This is the left wall of a tracked robot's hull, and carries that side's running gear. In mm from the hull's origin (x forward, z above the floor), it takes four swing-arm pivots with 40 spigots at (-264, 193), (6, 193), (276, 193) and (586, 227); damper brackets with 20 pilots at (-391, 369), (-121, 369), (149, 369) and (358, 352); lifting bosses at (-227, 288) and (312, 280); return rollers at (-255, 416) and (279, 416); and a track tensioner round (524, 356). It butts against a drive plate at x -470, where a splice bar 12.7 thick bridges the seam inside and takes three M6 screws from each plate, and meets, inside, bulkheads 12.7 thick at -330 and 200, and a 15 thick deck with its top at 316, while a belly sheet closes it at z 155, rises at 45° from x 585 to the nose at x 650 and goes up that to the deck, and lids close it at 405; a damper pushes with up to 5.8 kN, 90 out from the wall, the hull is hosed down, weight matters, and 50 are needed a year.

The plate has to be stiff at a dozen mountings, light between them, and watertight. Aluminium 6061 plate, 22 mm thick, pocketed on a router, does this without tooling.

The pockets are 18 mm deep and open outward, so a closed 4 mm skin keeps water out. Ribs 4 mm thick stand 45 mm apart. Spoked rings run round the pivots and damper brackets, where load enters. All pocket corners have a 5 mm radius for one cutter.

Under each mounting the plate stays solid. The M6 threads there are 15 mm deep and end 7 mm short of the inside, so they can't leak. At the worst damper, 5.8 kN × 90 mm = 522 N m puts about 4.5 kN on the most loaded M6.

The thickness also leaves room to tap the top and bottom edges for lids and belly. Apart from the screw holes for bulkheads, deck and seam, only the four 40 mm pivot bores go right through, since their spigots use the full 22 mm.

The part in FreeCAD (millimetres):

```python
"""Side plate left: x forward as in the hull, y down (y = -z of the hull), the outer face at z = 0 and the inner at z = -22. It is the right plate, drawn with y up, mirrored."""

import math
import FreeCAD as App
import Part
from FreeCAD import Vector

PIN_FIT = 0.02  # a dowel's hole is reamed so much smaller on one side of a joint, and larger on the other
CLEAR = {3: 3.4, 4: 4.5, 5: 5.5, 6: 6.6, 8: 9, 10: 11, 12: 13.5}  # ISO 273 medium
CAP_HEAD = {3: 5.5, 4: 7, 5: 8.5, 6: 10, 8: 13, 10: 16, 12: 18}
PLATE = 22
WEB = 4
RIB = 4
RIM = 6.5
POCKET_R = 5
SEAM_X = -470
NOSE_X = 650
BELLY_Z, SIDE_TOP, BEVEL = 155, 405, 65
RIB_PITCH, RIB_ROWS = 45, (235, 285, 335)
RING_RIB_R, RING_SPOKES, ARCH_R, EYE_AT, EYE_R, EYE_BORE = 64, 8, 105, (86, 302), 15, 20  # spoked rings round pivots and struts, an arch over each small wheel, and a round eye
HORN = (32, 26)  # the side plate's front corner rises: length, height
BULKHEAD_X = (-330, 200)
WALL_SCREW_Z = (185, 280, 375)
SPLICE_PITCH = 28
BELLY_BEND = 7
BELLY_SCREW_X = (-650, -575, -500, *range(-9 * RIB_PITCH, 12 * RIB_PITCH, 2 * RIB_PITCH), 570)  # under every second rib
LID_SCREW_X, HATCH_SCREW_X = (-700, -570, -450, -352), (-308, -185, -40, 105, 180)
DECK_T = 15
DECK_SCREW_X = (235, 410, 520, 625)
TRACK_BAND = 14
TRACK_TREAD = 8
ROAD_R = 77
LARGE_R = 100
TRACK_T = TRACK_BAND + TRACK_TREAD
ROAD_X0, ROAD_PITCH, LEAD_X = -393, 270, 465
ROAD_WHEELS = [*((ROAD_X0 + k * ROAD_PITCH, TRACK_T + ROAD_R) for k in range(3)), (LEAD_X, TRACK_T + LARGE_R)]
IDLER_AT = (684, 356)
ROLLERS = ((-255, 416), (279, 416))
SWING_L = 160
SWING_LUG = (-100, 44)
SWING_ANGLES = (36, 36, 36, 41)
STRUT_L = 200
STRUT_LEANS = (6, 6, 6, 38)
FLANGE_R = 40
FLANGE_SCREW_R = 32
PIVOT_BORE = 40
BOSSES = ((-227, 288), (312, 280))
ROLLER_FOOT = [(x, z) for x in (-32, 32) for z in (-46, -26)]
TENSIONER_X = (476, 572)
TENSIONER_H = 76
TENSIONER_SCREWS, TENSIONER_DOWELS = [(x, z) for x in (488, 532) for z in (-16, 16)], [(488, 0), (560, 0)]
TURRET_Z = 234
MAIN_DOWELS = (10, 24, 43, 4, 45)
DOWEL_HOLE = MAIN_DOWELS[1] / 2 + 2
MAIN_HALF = 65


def polar(r, angle, at=(0, 0)):
    return at[0] + r * math.cos(math.radians(angle)), at[1] + r * math.sin(math.radians(angle))


def circle_of(r, count, start=0, at=(0, 0)):
    return [polar(r, start + k * 360 / count, at) for k in range(count)]


def outline(*points):
    """A polygon, with a third number for a radius at that corner."""
    corners = []  # where each corner begins, its middle if it is round, and where it ends
    for k, p in enumerate(points):
        corner = Vector(p[0], p[1], 0)
        if len(p) == 2:
            corners.append((corner, None, corner))
            continue
        before, after = points[k - 1], points[(k + 1) % len(points)]
        u = (Vector(before[0], before[1], 0) - corner).normalize()
        v = (Vector(after[0], after[1], 0) - corner).normalize()
        half = u.getAngle(v) / 2
        reach = p[2] / math.tan(half)
        middle = corner + (u + v).normalize() * (p[2] / math.sin(half) - p[2])
        corners.append((corner + u * reach, middle, corner + v * reach))
    edges = []
    for k, (start, middle, end) in enumerate(corners):
        if middle:
            edges.append(Part.Arc(start, middle, end).toShape())
        edges.append(Part.LineSegment(end, corners[(k + 1) % len(corners)][0]).toShape())
    return Part.Face(Part.Wire(edges))


def disc(r, at=(0, 0)):
    return Part.Face(Part.Wire(Part.makeCircle(r, Vector(*at))))


def ring_disc(r):
    """A disc whose seam lies within a spoke, so that the arcs between spokes are whole."""
    return disc(r).rotated(Vector(0, 0, 0), Vector(0, 0, 1), 180 / RING_SPOKES)


def rectangle(at, width, height):
    """A rectangle centred on the given point."""
    return Part.makePlane(width, height, Vector(at[0] - width / 2, at[1] - height / 2, 0))


def bore(plate, points, d, depth, lead_in=0, way=Vector(0, 0, 1)):
    """Round holes that reach into the plate from each point; way: where their mouths look."""
    down = way * -1
    plate = plate.cut([Part.makeCylinder(d / 2, depth, Vector(*p), down) for p in points])
    if lead_in:
        plate = plate.cut([Part.makeCone(d / 2 + lead_in, d / 2, lead_in, Vector(*p), down) for p in points])
    return plate


def tapped(plate, points, m, depth, way=Vector(0, 0, 1)):
    return bore(plate, points, m, depth, way=way)


def clearance(plate, points, m, depth, head=0):
    """Screw holes; head: the depth of a counterbore."""
    plate = bore(plate, points, CLEAR[m], depth)
    if head:
        plate = bore(plate, points, CAP_HEAD[m] + 1, head)
    return plate


def on_one_circle(a, b):
    a, b = a.Curve, b.Curve
    return isinstance(a, Part.Circle) and isinstance(b, Part.Circle) \
        and a.Center.distanceToPoint(b.Center) < 1e-5 and abs(a.Radius - b.Radius) < 1e-5


def seamless(wire):
    """The wire, with each arc whole that a circle's seam had parted."""
    edges = list(wire.OrderedEdges)
    merged = False
    k = 0
    while k < len(edges):
        a, b = edges[k - 1], edges[k]
        if len(edges) > 2 and on_one_circle(a, b):
            a_ends, b_ends = [v.Point for v in a.Vertexes], [v.Point for v in b.Vertexes]
            seam, start = sorted(a_ends, key=lambda p: min(p.distanceToPoint(q) for q in b_ends))
            end = max(b_ends, key=seam.distanceToPoint)
            edges[k] = Part.Arc(start, seam, end).toShape()
            del edges[k - 1]
            merged = True
        else:
            k += 1
    return Part.Wire(edges) if merged else wire


def offset(wire, amount, join=0):
    """One wire beside another; join: 0 for round corners, 2 for sharp ones."""
    wires = wire.makeOffset2D(amount, join).Wires
    if len(wires) != 1:
        raise ValueError("the offset is not a single wire")
    return wires[0]


def milled(fields, r):
    """What a cutter of radius r clears of each field between ribs; fields too small for it stay solid."""
    cleared = []
    for field in fields.Faces:
        try:
            outer = seamless(field.OuterWire)
            core = offset(outer, -r, 2)
            face = Part.Face(offset(core, r))
            samples = core.discretize(Number=9)[:8]
        except Exception:
            continue
        if face.isValid() and 8 * r * r < face.Area < field.Area \
                and all(field.distToShape(Part.Vertex(p))[0] < 1e-3 for p in samples) \
                and outer.distToShape(core)[0] > r - 0.01:
            cleared.append(face)
    return cleared


PIVOTS = [polar(SWING_L, angle, wheel) for wheel, angle in zip(ROAD_WHEELS, SWING_ANGLES)]
STRUT_FEET = [polar(math.hypot(*SWING_LUG), angle + math.degrees(math.atan2(SWING_LUG[1], SWING_LUG[0])), pivot) for pivot, angle in zip(PIVOTS, SWING_ANGLES)]
STRUT_HEADS = [polar(STRUT_L, 90 + lean, foot) for foot, lean in zip(STRUT_FEET, STRUT_LEANS)]
FLANGE_SCREWS = circle_of(FLANGE_SCREW_R, 4, 45)
BRACKET_SCREWS = [polar(FLANGE_SCREW_R, a) for a in (30, 150, 210, 330)]
DECK_TOP = TURRET_Z + MAIN_HALF + 2 + DECK_T
KNEE_Z = BELLY_Z + BEVEL
SIDE_WALL_SCREWS = [(x, z) for x in (*BULKHEAD_X, SEAM_X + SPLICE_PITCH / 2) for z in WALL_SCREW_Z]
SIDE_DECK_SCREWS = [(x, DECK_TOP - DECK_T / 2) for x in DECK_SCREW_X]


def edge_holes(x0, x1):
    """Along the top and the bottom edge of a side plate, between two places."""
    return [x for x in (*LID_SCREW_X, *HATCH_SCREW_X) if x0 < x < x1], [x for x in BELLY_SCREW_X if x0 < x < x1]


def tap_edges(plate, x0, x1):
    top, bottom = edge_holes(x0, x1)
    plate = tapped(plate, [(x, SIDE_TOP, -PLATE / 2) for x in top], 5, 12, way=Vector(0, 1, 0))
    return tapped(plate, [(x, BELLY_Z, -PLATE / 2) for x in bottom], 6, 13, way=Vector(0, -1, 0))


def edge_bosses(x0, x1):
    top, bottom = edge_holes(x0, x1)
    return [*((x, SIDE_TOP) for x in top), *((x, BELLY_Z) for x in bottom)]


def make_side_plate_right():
    horn_x, horn_z = NOSE_X - HORN[0], SIDE_TOP + HORN[1]
    edge = outline((SEAM_X, BELLY_Z), (NOSE_X - BEVEL, BELLY_Z, BELLY_BEND), (NOSE_X, KNEE_Z, BELLY_BEND), (NOSE_X, horn_z, 14), (horn_x, horn_z, 14),
                   (horn_x - HORN[1] / 2, SIDE_TOP, 14), (SEAM_X, SIDE_TOP))
    within_rim = Part.Face(offset(edge.OuterWire, -RIM))

    spoke = rectangle((RING_RIB_R / 2, 0), RING_RIB_R, RIB)
    spoked = ring_disc(RING_RIB_R - RIB).cut([spoke.rotated(Vector(0, 0, 0), Vector(0, 0, 1), (k + 0.5) * 360 / RING_SPOKES)
                                              for k in range(RING_SPOKES)])

    middle_x = (SEAM_X + NOSE_X) / 2
    ribs = [rectangle((middle_x + k * RIB_PITCH, 280), RIB, 260) for k in range(-11, 12)]
    ribs += [rectangle((90, z), 1140, RIB) for z in RIB_ROWS]
    ribs += [disc(ARCH_R, (x, BELLY_Z)).cut(disc(ARCH_R - RIB, (x, BELLY_Z))) for x, _ in ROAD_WHEELS[:3]]
    ribs += [disc(RING_RIB_R, p) for p in (*PIVOTS, *STRUT_HEADS)]
    ribs.append(disc(EYE_R, EYE_AT))
    fields = within_rim.cut(ribs)

    rings = Part.makeCompound([f.translated(Vector(*p)) for p in (*PIVOTS, *STRUT_HEADS) for f in spoked.Faces])
    fields = Part.makeCompound(fields.Faces + rings.common(within_rim).Faces)

    solid = [ring_disc(FLANGE_R + 1).translated(Vector(*p)) for p in (*PIVOTS, *STRUT_HEADS)]
    solid += [disc(FLANGE_R + 1, p) for p in BOSSES]
    solid += [disc(10, p) for p in (*SIDE_WALL_SCREWS, *SIDE_DECK_SCREWS)]
    solid += [rectangle(p, 13, 44) for p in edge_bosses(SEAM_X, NOSE_X)]
    solid += [rectangle((x, z - 30), 84, 52) for x, z in ROLLERS]
    solid.append(rectangle((sum(TENSIONER_X) / 2, IDLER_AT[1]), TENSIONER_X[1] - TENSIONER_X[0], TENSIONER_H))
    fields = fields.cut(solid)

    plate = edge.extrude(Vector(0, 0, -PLATE))
    plate = plate.cut([face.extrude(Vector(0, 0, WEB - PLATE)) for face in milled(fields, POCKET_R)])
    plate = bore(plate, [EYE_AT], EYE_BORE, PLATE - WEB)
    plate = bore(plate, PIVOTS, PIVOT_BORE, PLATE, lead_in=0.5)
    plate = bore(plate, [*STRUT_HEADS, *BOSSES], 20, 4, lead_in=0.5)  # pilots
    plate = tapped(plate, [*((x + u, z + v) for x, z in (*PIVOTS, *BOSSES) for u, v in FLANGE_SCREWS),
                           *((x + u, z + v) for x, z in STRUT_HEADS for u, v in BRACKET_SCREWS),
                           *((x + u, z + v) for x, z in ROLLERS for u, v in ROLLER_FOOT)], 6, 15)
    plate = tapped(plate, [(x, IDLER_AT[1] + z) for x, z in TENSIONER_SCREWS], 8, 15)
    plate = bore(plate, [(x, IDLER_AT[1] + z) for x, z in TENSIONER_DOWELS], MAIN_DOWELS[0] - PIN_FIT, DOWEL_HOLE)
    plate = clearance(plate, SIDE_WALL_SCREWS, 6, PLATE, head=7)
    plate = clearance(plate, SIDE_DECK_SCREWS, 8, PLATE, head=9)
    plate = tap_edges(plate, SEAM_X, NOSE_X)
    return plate.removeSplitter()


def make_side_plate_left():
    return make_side_plate_right().mirror(Vector(0, 0, 0), Vector(0, 1, 0))


result = make_side_plate_left()
Part.show(result)
```
